- Draws single wafers (150 mm, 0.675 mm thick, 27 g) from a cassette and brings them to a lifting chuck. Datum: the wafer's centre and underside.
- Cassette: wafers at 4.76 mm pitch. It is clear for 45 mm each side of the centre line, and its back is 72 mm behind the datum.
- Chuck: 30 mm diameter, rises through the datum and lifts the wafer. The spatula then leaves to the right while the chuck stays up.
- Support: a block 24 mm wide and 30 mm long, centred 47 mm right and 100 mm behind, its top 1.5 mm below the datum. Two M3 threads, 16 mm apart front to back.
- Wafers may lie 1 mm off centre. They must not slide off when the drive stops.
- Clean air; an occasional knock against a cassette.
- 60 a year.

Between two wafers there are 4.76 - 0.675 = 4.1 mm. A blade 2 mm thick leaves about 1 mm above and below.

**Nest.** A recess 0.5 mm deep, 152 mm across at its floor, takes a wafer that lies 1 mm off. Its 45° wall guides the wafer inward and holds it when the drive stops.

**Outline.** The blade stays within 45 mm of the centre line inside the cassette and within 34 mm at the tip. A 38 mm slot, open to the left, lets the 30 mm chuck pass with 4 mm each side. The root runs back to the block, which stays 13 mm behind the cassette.

**Material and process.** 301 spring steel returns to flat after a knock. The blank is laser-cut and the nest then machined. As a plain strip 1.5 mm thick, blade and wafer droop 0.0106 N/mm x 164⁴ / (8 x 190 000 x 21) = 0.24 mm. The slot and the root's offset add to this, to be measured.

The model, in FreeCAD:

```python
"""Spatula."""

import math

import FreeCAD as App
import Part
from FreeCAD import Vector

T = 1.5  # the blade's thickness under the wafer
CLEAR = {3: 3.4, 4: 4.5, 5: 5.5, 6: 6.6, 8: 9}
WAFER_D = 150
SLIDE_X = 47
SPATULA_ROOT = 100
SPATULA_NEST_R, SPATULA_RIM = WAFER_D / 2 + 1, 0.5
RISER_HOLES = [(0, -8), (0, 8)]


def outline(corners, z):
    """A face at height z through corners (x, y, radius)."""
    points = [Vector(x, y, z) for x, y, radius in corners]
    arcs = []
    for i, corner in enumerate(points):
        radius = corners[i][2]
        back = (points[i - 1] - corner).normalize()
        ahead = (points[(i + 1) % len(points)] - corner).normalize()
        half = back.getAngle(ahead) / 2
        setback = radius / math.tan(half)
        middle = corner + (back + ahead).normalize() * (radius / math.sin(half) - radius)
        arcs.append((corner + back * setback, middle, corner + ahead * setback))

    edges = []
    for i, (start, middle, end) in enumerate(arcs):
        edges.append(Part.makeLine(arcs[i - 1][2], start))
        edges.append(Part.Arc(start, middle, end).toShape())
    return Part.Face(Part.Wire(edges))


def wafer_nest(radius, floor, depth, x=0):
    """A recess whose 45 degree wall centres the wafer and keeps it from sliding."""
    return Part.makeCone(radius, radius + depth, depth, Vector(x, 0, floor))


def spatula_blank():
    """Open to the left, so that it leaves the raised aligner chuck sideways."""
    tip, end, edge = -79, SPATULA_ROOT + 15, SLIDE_X + 12
    height = SPATULA_RIM + T
    profile = outline([
        (-34, tip, 3), (34, tip, 3), (42, -30, 20), (42, 70, 10),
        (edge, 84, 5), (edge, end, 3), (20, end, 3), (-34, 78, 5),
        (-34, 19, 3), (19, 19, 18), (19, -19, 18), (-34, -19, 3),
    ], -T)
    blank = profile.extrude(Vector(0, 0, height))
    for x, y in RISER_HOLES:
        hole = Part.makeCylinder(CLEAR[3] / 2, height, Vector(SLIDE_X + x, SPATULA_ROOT + y, -T))
        blank = blank.cut(hole)
    return blank


result = spatula_blank().cut(wafer_nest(SPATULA_NEST_R, 0, SPATULA_RIM))
Part.show(result)
```
